Lid for an outdoor, oil-filled transformer tank. Positions are (x, y) from its centre, y to the rear.

- Tank flange: 914 × 540 mm outside, 5 mm thick, 6 mm below the lid. Thirty M10 bolts on 874 × 500 mm: 11 a long side, 6 an end, corners shared. The gasket's inner edge is 828 × 454 mm.
- HV bushings: 74 mm openings at (0 and ±256, -140), each with three studs on a 133 mm circle.
- LV bushings: 28 mm openings at (±62.5 and ±187.5, 140), with key pins 27 mm before and behind.
- Tap switch, 20 mm spigot: (-96, -30). Thermometer pocket, 20 mm: (374, 84). Oil gauge, 28 mm passage: (340, 150). Filler, 18 mm passage: (271, 150).
- Lifting lugs: (±335, ±60), two opposite ones pulling 4,850 N each, with backing bars below.
- Below: core hangers at (±372, ±133), stiffening bars at x = ±130.

Pressure ±0.20 bar. Keep rain off the gasket. 1,000 a year.

One S235 plate, laser-cut and folded, carries all the fittings and sheds the rain.

**Thickness, 5 mm.** Across the 454 mm between the gasket's long sides, 0.20 bar makes 0.75 × 0.020 × 454² / 5² = 124 MPa, before the stiffening bars help. By the same sum a 3 mm plate reaches 344 MPa, above its yield of 235, and would depend on the bars.

**Skirt.** The plate is 944 × 570 mm, with its edges folded down to 25 mm below the top. The skirt hangs 10 mm outside the tank flange and ends 9 mm below its underside, so water drips off clear of the gasket. It also stiffens the edge between bolts. Each corner has a 10.5 mm relief for the folds, later filled with weld. The long skirts lap the short ones.

**Holes.** All are cut in the flat, in one setting, so that bolts and bushings keep their places. The bolts get 12 mm, the switch spigot 20.3 and the pocket 20.5 mm.

Lugs, bosses and bars are welded on, and paint follows.

The part in CadQuery (millimetres):

```python
"""Cover. A plate with a drip skirt folded down all round; the long skirts lap the short ones."""

import cadquery as cq

SIDES = (-1, 1)
PHASES = (-1, 0, 1)  # A, B, C from the left
SMALL_THREAD = 20
TANK_L, TANK_W = 824, 450
COVER_L = 944
COVER_W = 570
COVER_T = 5
SKIRT_H = 25
COVER_NOTCH = 2 * COVER_T + 0.5
SKIRT_GAP = 0.5  # where two skirts meet
BOLT_OUT = 25
LONG_BOLTS = 11
END_BOLTS = 6
BOLT_X = TANK_L / 2 + BOLT_OUT
BOLT_Y = TANK_W / 2 + BOLT_OUT
BOLT_HOLE = 12
BOLT_XS = [BOLT_X * (2 * i / (LONG_BOLTS - 1) - 1) for i in range(LONG_BOLTS)]
BOLT_YS = [BOLT_Y * (2 * i / (END_BOLTS - 1) - 1) for i in range(END_BOLTS)]
COVER_BOLTS = [(x, s * BOLT_Y) for s in SIDES for x in BOLT_XS] + [(s * BOLT_X, y) for s in SIDES for y in BOLT_YS[1:-1]]
HV_HOLE = 74  # tank hole 24/250, which serves 12 to 36 kV
HV_PITCH = 256
HV_Y = -140
HV_AT = [(k * HV_PITCH, HV_Y) for k in PHASES]
LV_HOLE = 28  # tank hole 1/250
LV_PITCH = 125
LV_Y = 140
LV_POLES = "nabc"  # from the left
LV_AT = [((i - 1.5) * LV_PITCH, LV_Y) for i in range(len(LV_POLES))]
GAUGE_AT = (340, 150)
GAUGE_BORE = 28
FILLER_AT = (271, 150)
POCKET_AT = (374, 84)
POCKET_D = 20
KNOB_AT = (-96, -30)
BOSS_SPIGOT_D = 20


def band(plane, across, reach):
    """A folded strip, open below, with an inside radius of one thickness at each bend."""
    outer = across / 2
    inner = outer - COVER_T
    bend = outer - 2 * COVER_T  # where the flat top ends
    return (
        cq.Workplane(plane)
        .moveTo(-outer, -SKIRT_H)
        .lineTo(-outer, -2 * COVER_T)
        .tangentArcPoint((-bend, 0), relative=False)
        .lineTo(bend, 0)
        .tangentArcPoint((outer, -2 * COVER_T), relative=False)
        .lineTo(outer, -SKIRT_H)
        .lineTo(inner, -SKIRT_H)
        .lineTo(inner, -2 * COVER_T)
        .tangentArcPoint((bend, -COVER_T), relative=False)
        .lineTo(-bend, -COVER_T)
        .tangentArcPoint((-inner, -2 * COVER_T), relative=False)
        .lineTo(-inner, -SKIRT_H)
        .close()
        .extrude(reach, both=True)
    )


cover = cq.Workplane("XY")
for plane, across, along, lap in (("YZ", COVER_W, COVER_L, 0), ("XZ", COVER_L, COVER_W, COVER_T + SKIRT_GAP)):
    u = (across - COVER_T) / 2
    skirts = (
        cq.Workplane(plane)
        .pushPoints([(s * u, -(SKIRT_H + COVER_NOTCH) / 2) for s in SIDES])
        .rect(COVER_T, SKIRT_H - COVER_NOTCH)
        .extrude(along / 2 - lap, both=True)
    )
    cover = cover.union(band(plane, across, along / 2 - COVER_NOTCH)).union(skirts)

result = (
    cover.pushPoints(COVER_BOLTS).hole(BOLT_HOLE)
    .pushPoints(HV_AT).hole(HV_HOLE)
    .pushPoints(LV_AT).hole(LV_HOLE)
    .pushPoints([KNOB_AT]).hole(BOSS_SPIGOT_D + 0.3)
    .pushPoints([POCKET_AT]).hole(POCKET_D + 0.5)
    .pushPoints([GAUGE_AT]).hole(GAUGE_BORE)
    .pushPoints([FILLER_AT]).hole(SMALL_THREAD - 2)
)
```
